- Cover for the leads behind a gimbal motor, where they turn from the supporting link into the hollow shaft. Datum: the link's outer face, z = 0, on the motor's axis.
- The link's end is a disc, 34 mm across and 2.5 thick, with the motor on its far side.
- Four M2.5 screws on a 27.5 mm circle, at 45° to the axes, hold cover, link and motor together. They should reach at least 5 mm into the motor.
- Up to six leads come along the link from +y in a band under 8 mm wide, and lie as high as z 6.8. Near the axis they need a free radius of 9 mm.
- The cover swings with the gimbal, so it should be light and have no corners to catch.
- Rain and fingers. Two motors on each gimbal have this cover: with the gimbal level, the leads reach one from above, so that -y is down, and the other from behind, with +x down.
- 300 a year.

The leads set the height: they reach z 6.8, so the inside is 7.2 mm deep, and with a 1.3 mm roof, thinned to 0.9 in a round recess at its middle, the cap is 8.5 mm high. Its outside matches the 34 mm disc, and the top edge is rounded to 2 mm.

The same four screws hold cap, link and motor. If their heads sat on the roof, they would stand proud and need long screws. Instead four columns, 8 mm wide, rise inside, and a pocket open to the top and the side sinks each head to z 4. A 12 mm screw then reaches 5.5 mm into the motor. The columns stop 9.75 mm from the axis, which leaves the leads their room.

On +y the wall has an opening 8 mm wide over the full inner height, where the leads come in. Where it faces up, rain runs in along the leads, and without a drain the water would stand in the cap and get into the motor. So the wall has two notches at z 0, one at -y and one at +x: with the gimbal level, one lies lowest on either motor. Each is 5 mm wide and 4 mm high, too small for a finger; a drop can bridge a much smaller one and hold the water back.

Sintered PA12 is light and makes the thin walls and side pockets without tooling, which 300 pieces a year would hardly repay.

The part in build123d (millimetres):

```python
"""Motor cap. It covers the leads behind a motor; they come in at +y."""

import math
from build123d import *

CLEAR = {2: 2.3, 2.5: 2.8, 3: 3.3, 4: 4.4, 5: 5.3}  # clearance holes
GM_D = 34
GM_BASE_PCD = 27.5
LINK_EYE = 8
MOTOR_CAP_H, MOTOR_CAP_WALL, MOTOR_CAP_BOSS = 8.5, 1.3, 4
MOTOR_CAP_DRAIN = (5, 4)  # wide, high; a drop can bridge a much smaller one


def polar(r, angle, across=0):
    a = math.radians(angle)
    return r * math.cos(a) - across * math.sin(a), r * math.sin(a) + across * math.cos(a)


def bolt_circle(d):
    return [polar(d / 2, a) for a in (45, 135, 225, 315)]


def discs(plane, places, d):
    with BuildSketch(plane) as s:
        with Locations(*places):
            Circle(d / 2)
    return s.sketch


def level(z):
    return Plane.XY.offset(z)


r, inner = GM_D / 2, GM_D / 2 - MOTOR_CAP_WALL
with BuildPart() as p:
    Cylinder(r, MOTOR_CAP_H, align=(Align.CENTER, Align.CENTER, Align.MIN))
    fillet(p.edges().group_by(Axis.Z)[-1], 2)
    with BuildSketch():
        Circle(inner)
        with PolarLocations(GM_BASE_PCD / 2 + 3, 4, 45):
            SlotCenterToCenter(6, 8, mode=Mode.SUBTRACT)
        with Locations((0, r)):
            Rectangle(LINK_EYE, 6)
    extrude(amount=MOTOR_CAP_H - MOTOR_CAP_WALL, mode=Mode.SUBTRACT)
    with BuildSketch():  # drains, of which one lies lowest on either motor
        with Locations((0, -r), (r, 0)):
            Rectangle(MOTOR_CAP_DRAIN[0], MOTOR_CAP_DRAIN[0])
    extrude(amount=MOTOR_CAP_DRAIN[1], mode=Mode.SUBTRACT)
    with BuildSketch(level(MOTOR_CAP_BOSS)):
        with PolarLocations(GM_BASE_PCD / 2 + 3, 4, 45):
            SlotCenterToCenter(6, 5.4)
    extrude(amount=MOTOR_CAP_H, mode=Mode.SUBTRACT)
    extrude(discs(Plane.XY, bolt_circle(GM_BASE_PCD), CLEAR[2.5]), MOTOR_CAP_BOSS, mode=Mode.SUBTRACT)
    extrude(discs(level(MOTOR_CAP_H), [(0, 0)], 14), -0.4, mode=Mode.SUBTRACT)

result = p.part
```
